This plate closes a CF63 chamber port, 114 mm across with eight M8 bolts on a 92.2 mm circle, seals on a copper gasket that must be leak-tested with helium, and carries an effusion cell on its vacuum side. From the vacuum face and axis, with angles anticlockwise as seen from the vacuum, it takes three 15.95 mm port tubes at 19 mm radius (105, 231 and 339°), whose shoulders sit 17.5 mm behind the face, two 4 mm water tubes at 27.3 mm (32 and 178°), and a 4 mm post at 27 mm (285°) that ends 5 mm behind the face and has a 1 mm bore, open to the vacuum further up. Each water tube arrives joined to a 6.35 mm pipe ending 11.5 mm behind the face, with a 1.5 mm bead ahead of it, and that joint must stay in air. Water tubes and post each bring 5 N sideways and up to 70 N lengthways; the plate sees 1e-10 mbar and a 250 °C bake, and we need 60 a year.

The flange must seal to the chamber and to five tubes, with no water joint open to vacuum. I turn it from 316L, which welds well and stands the bake, then mill the holes and knife edge.

- **Seal:** the recess is 82.5 mm across and the knife tip 77.2 mm. Our lathe can't undercut a face, so the edge is milled and its root keeps a 0.4 mm radius. Two grooves, 2 mm wide, lead helium to the gasket between bolt holes.
- **Welds:** a moat 1 mm deep leaves a lip about 1 mm thick round each port and water tube. The thick plate would otherwise draw heat from the thin tube's weld.
- **Water lines:** a 6.4 mm socket, 6 mm deep from behind, stops the pipe on its shoulder. A 5.6 mm pocket beyond it gives the bead room. The tube runs on unbroken through a 4.1 mm hole.
- **Post:** its blind socket has 3.8 mm of depth below the recess floor. The post's bore vents it, so no gas is trapped behind the weld.

The model, in OpenSCAD:

```openscad
// Flange.

$fn = 192;
eps = 0.01;

CF63 = [82.5, 77.2];
CF_TIP = 0.65;
CF_FLOOR = 1.2;
CF_FLANK = 20;
CF_STEEP = 30;
CF_ROOT_R = 0.4;  // left by the ball mill, as the lathe has no tool that undercuts a face
FLANGE_D = 114;
FLANGE_T = 17.5;
EDGE = 0.5;
BOLT_CIRCLE = 92.2;
BOLT_HOLE = 8.4;
BOLTS = 8;
LEAK_W = 2;
LEAK_DEEP = 0.8;
LEAK_ANGLE = 45;
// weld lips round ports and water tubes
LIP = 1;
MOAT_W = 2;
MOAT_DEEP = 1;
POWER_ANGLE = 105;
PORT_SPREAD = 126;
WATER_SPREAD = 73;
SENSOR_ANGLE = POWER_ANGLE + PORT_SPREAD;
SPARE_ANGLE = POWER_ANGLE - PORT_SPREAD;
PORT_ANGLES = [POWER_ANGLE, SENSOR_ANGLE, SPARE_ANGLE];
WATER_ANGLES = [POWER_ANGLE - WATER_SPREAD, POWER_ANGLE + WATER_SPREAD];
STRUT_ANGLE = POWER_ANGLE + 180;
PORT_R = 19;
LEG_R = 27.3;
STRUT_R = 27;
PORT_D = 16;
LEG_D = 4;
LEG_HOLE = 4.1;
POST_SOCKET = 5;
PIPE_HOLE = 6.4;
PIPE_SOCKET = 6;
BEAD_D = 5.6;
BEAD_L = 1.5;

module polar(r, angles) {
    for (a = angles) rotate(a) translate([r, 0, 0]) children();
}

// A ConFlat recess under z = 0 as [r, z], from its floor out to the face.
function knife_edge(wall, tip) =
    let (
        root = CF_TIP + (wall - tip) / 2 * tan(CF_FLANK),
        floor_r = tip / 2 - (CF_FLOOR - CF_TIP) * tan(CF_STEEP),
        arc_r = wall / 2 - CF_ROOT_R,
        arc_z = -root + CF_ROOT_R * (tan(CF_FLANK) + 1 / cos(CF_FLANK)),
        start = 270 - CF_FLANK,
        steps = 12
    )
    [
        [floor_r, -CF_FLOOR],
        [tip / 2, -CF_TIP],
        for (i = [0:steps])
            let (a = start + (360 - start) * i / steps)
            [arc_r + CF_ROOT_R * cos(a), arc_z + CF_ROOT_R * sin(a)],
        [wall / 2, eps]
    ];

module conflat(d, thickness, face) {
    difference() {
        rotate_extrude()
            polygon([
                [0, -thickness],
                [d / 2 - EDGE, -thickness],
                [d / 2, -thickness + EDGE],
                [d / 2, -EDGE],
                [d / 2 - EDGE, 0],
                [0, 0]
            ]);
        rotate_extrude()
            polygon(concat([[0, eps], [0, -CF_FLOOR]], knife_edge(face[0], face[1])));
    }
}

// A hole from z = 0 down.
module hole(d, depth = FLANGE_T + eps) {
    translate([0, 0, -depth]) cylinder(d = d, h = depth + eps);
}

module leak_groove() {
    translate([0, 0, -LEAK_DEEP])
        linear_extrude(LEAK_DEEP + eps)
            difference() {
                rotate(LEAK_ANGLE) square([FLANGE_D + 2 * eps, LEAK_W], center = true);
                circle(d = CF63[0] - 2 * eps);
            }
}

module moat(d) {
    translate([0, 0, -CF_FLOOR - MOAT_DEEP])
        linear_extrude(MOAT_DEEP + eps)
            difference() {
                circle(d / 2 + LIP + MOAT_W);
                circle(d / 2 + LIP);
            }
}

module water_hole() {
    hole(LEG_HOLE);
    translate([0, 0, -FLANGE_T - eps]) {
        cylinder(d = PIPE_HOLE, h = PIPE_SOCKET + eps);
        cylinder(d = BEAD_D, h = PIPE_SOCKET + BEAD_L + eps);
    }
}

difference() {
    conflat(FLANGE_D, FLANGE_T, CF63);
    polar(BOLT_CIRCLE / 2, [for (i = [0:BOLTS - 1]) (i + 0.5) * 360 / BOLTS])
        hole(BOLT_HOLE);
    leak_groove();
    polar(PORT_R, PORT_ANGLES) {
        moat(PORT_D);
        hole(PORT_D);
    }
    polar(LEG_R, WATER_ANGLES) {
        moat(LEG_D);
        water_hole();
    }
    polar(STRUT_R, [STRUT_ANGLE]) hole(LEG_HOLE, POST_SOCKET);
}
```
